This part joins a motor shaft to the blade disc of a robotic mower, turning at 2,800 rpm with 0.4 N m at peak, in wet clippings. All depths are taken downward from the shaft's shoulder, where it steps from 12 to 10 mm with a flat that leaves 9 mm. The plastic disc, 3 mm thick with a 16.2 mm hole, has its upper face at 11.5 mm and three holes for M4 screws on radius 24; the inner ring of a 10 mm bore bearing, 16.9 across, starts at 17.5 mm, and a screw in the shaft's end draws everything up. Fixed screw heads at radius 18 to 26 reach down to 0.4 mm. The yearly number is 20,000.

Height and torque are settled by the same stack. The hub fills the 17.5 mm between shoulder and bearing, so the end screw clamps it solid and fixes the level of the blades. A D-shaped bore with 0.1 mm of play takes the torque on the shaft's flat.

It is die cast in A380, which gives flange, barrel and bosses in one shot and leaves only the bore to broach and three holes to drill and tap. The flange is 58 mm across and 3.5 mm thick and lies on the disc, while the barrel below it, 16 mm at most, centres the disc's hole.

Three 8 mm bosses on top lengthen the M4 threads to 9 mm. They end 2.5 mm below the shoulder, so they pass about 2 mm under the fixed screw heads. The foot narrows to 14.8 mm and touches only the bearing's inner ring.

CAD program (FreeCAD, mm):

```python
"""Cutter hub. z points up from the plane of the blades; the shaft's shoulder lies at z = 21.5, so a depth below it is 21.5 - z."""

import math
import FreeCAD as App
import Part
from FreeCAD import Vector

HUB_SCREW_R = 24
CUTTER_SHAFT = (12, 10)
HUB_SEAT = 21.5
HUB_FOOT = 4


def around(radius, count, start=0):
    angles = [math.radians(start + k * 360 / count) for k in range(count)]
    return [Vector(radius * math.cos(a), radius * math.sin(a), 0) for a in angles]


def turned(*points):
    """A solid about z from its half section (radius, z)."""
    section = [Vector(r, 0, z) for r, z in points]
    face = Part.Face(Part.makePolygon(section + section[:1]))
    return face.revolve(Vector(0, 0, 0), Vector(0, 0, 1), 360)


def pin(d, z0, z1, draft=0):
    """Diameter d at z1; it grows toward z0 by the draft."""
    return turned((0, z0), (d / 2 + abs(z1 - z0) * math.tan(math.radians(draft)), z0), (d / 2, z1), (0, z1))


def block(x0, x1, y0, y1, z0, z1):
    return Part.makeBox(x1 - x0, y1 - y0, z1 - z0, Vector(x0, y0, z0))


def d_bore(d, flat, z0, z1):
    return pin(d, z0, z1).cut(block(flat - d / 2, d, -d, d, min(z0, z1) - 1, max(z0, z1) + 1))


def cutter_hub_bore(play, z0=HUB_FOOT, z1=HUB_SEAT):
    return d_bore(CUTTER_SHAFT[1] + play, CUTTER_SHAFT[1] - 1 + play, z0, z1)


rim = HUB_SCREW_R + 5
hub = turned((0, HUB_FOOT), (7.4, HUB_FOOT), (7.9, 7), (8, 10), (rim, 10), (rim - 0.1, 13.5), (8.2, 13.5), (8, HUB_SEAT), (0, HUB_SEAT))
screws = around(HUB_SCREW_R, 3, 60)
hub = hub.multiFuse([pin(8, 13, 19, 2).translated(p) for p in screws]).removeSplitter()
for p in screws:
    hub = hub.cut(pin(4, 10, 19).translated(p))
hub = hub.cut(cutter_hub_bore(0.1))

result = hub.removeSplitter()
Part.show(result)
```
